A slide's controller finds home when this part, fixed to the moving carriage, cuts the beam of a fork sensor. Datum: the front one of two M2 threads in the carriage's right side; the second is 7.5 mm behind it at the same height.

The sensor stands still, with its inner face 1.2 mm out from the carriage's side. Its slot is 6 mm high, centred 5.2 mm below the threads, and opens toward the front. At home the mouth is 15 mm behind the datum and the slot's floor 21 mm. The beam is vertical, about 1.6 mm wide, 4.2 mm out from the carriage's side, and must be cut just as it comes to 17 mm behind the datum. That point must be adjustable by 0.5 mm each way.

No load but knocks in handling. The carriage may overrun home by 1.5 mm. Indoors, 500 a year.

The beam is vertical and the carriage's side is too, so the part needs one flat face on the carriage and one horizontal tab: a laser-cut plate with a single bend.

I use 0.8 mm C45 sheet. It passes behind the sensor's arm with 0.4 mm to spare in the 1.2 mm gap. Hardened to 40 HRC, the thin tab springs back from a knock that would leave soft sheet bent. It is then blackened.

The plate is 14 × 7.5 mm. From it an arm carries the tab rearward, so that the screw heads stay outside the sensor. The tab reaches 5.2 mm out, 1 mm past the beam's centre, and its rear edge is square to the travel and does the switching. At full overrun, with the slots at mid-setting, it is still 2.5 mm from the sensor slot's floor.

A 1 mm relief slot ends the bend cleanly beside the plate. The bend's inner radius is 1.2 mm. Two slots, 2.4 mm wide, give the 0.5 mm of setting each way.

The model, in OpenSCAD:

```openscad
/* Flag. The origin is the plate's lower front corner, on the carriage's side: X rearward, Y up, Z outward.
At mid-setting the datum thread is at (2.5, 4.7). */

$fn = 96;

FLAG_T = 0.8;
FLAG_L = 14;
FLAG_H = 7.5;
FLAG_BEND_R = 1.2;
FLAG_ARM_H = 4.2;
FLAG_RELIEF = [1, 2.7];
TAB_FROM = 13;
TAB_TIP_FROM = 16.5;
TAB_TO = 19.5;
TAB_OUT = 5.2;
FLAG_HOLES = [[2.5, 4.7], [10, 4.7]];
FLAG_HOLE_D = 2.4;
FLAG_SETTING = 0.5;  // slots shift the switching point so far each way

bend = FLAG_BEND_R + FLAG_T;
eps = 0.01;

// Slot along X, given by the distance between its end centres
module slot(length, d) {
    hull()
        for (x = [-length / 2, length / 2])
            translate([x, 0]) circle(d = d);
}

function bend_point(r, a) = [bend + r * cos(a), bend + r * sin(a)];

module plate() {
    linear_extrude(FLAG_T)
        difference() {
            polygon([
                [0, 0], [TAB_FROM, 0], [TAB_FROM, bend], [TAB_TO, bend],
                [TAB_TO, FLAG_ARM_H], [FLAG_L, FLAG_H], [0, FLAG_H]
            ]);
            translate([TAB_FROM - FLAG_RELIEF[0] / 2, 0])
                rotate(90)
                    slot(2 * FLAG_RELIEF[1] - FLAG_RELIEF[0], FLAG_RELIEF[0]);
            for (p = FLAG_HOLES)
                translate(p) slot(2 * FLAG_SETTING, FLAG_HOLE_D);
        }
}

// Bend and upright tab, with the tab's front edge sloping to its tip
module tab() {
    step = 360 / $fn;
    difference() {
        translate([TAB_FROM, 0, 0])
            rotate([90, 0, 90])
                linear_extrude(TAB_TO - TAB_FROM)
                    polygon(concat(
                        [for (a = [180:step:270]) bend_point(bend, a)],
                        [[bend + eps, 0], [bend + eps, FLAG_T]],
                        [for (a = [270:-step:180]) bend_point(FLAG_BEND_R, a)],
                        [[FLAG_T, TAB_OUT], [0, TAB_OUT]]
                    ));
        translate([0, FLAG_T + eps, 0])
            rotate([90, 0, 0])
                linear_extrude(FLAG_T + 2 * eps)
                    polygon([
                        [TAB_FROM - eps, bend], [TAB_FROM, bend],
                        [TAB_TIP_FROM, TAB_OUT], [TAB_TIP_FROM, TAB_OUT + eps],
                        [TAB_FROM - eps, TAB_OUT + eps]
                    ]);
    }
}

union() {
    plate();
    tab();
}
```
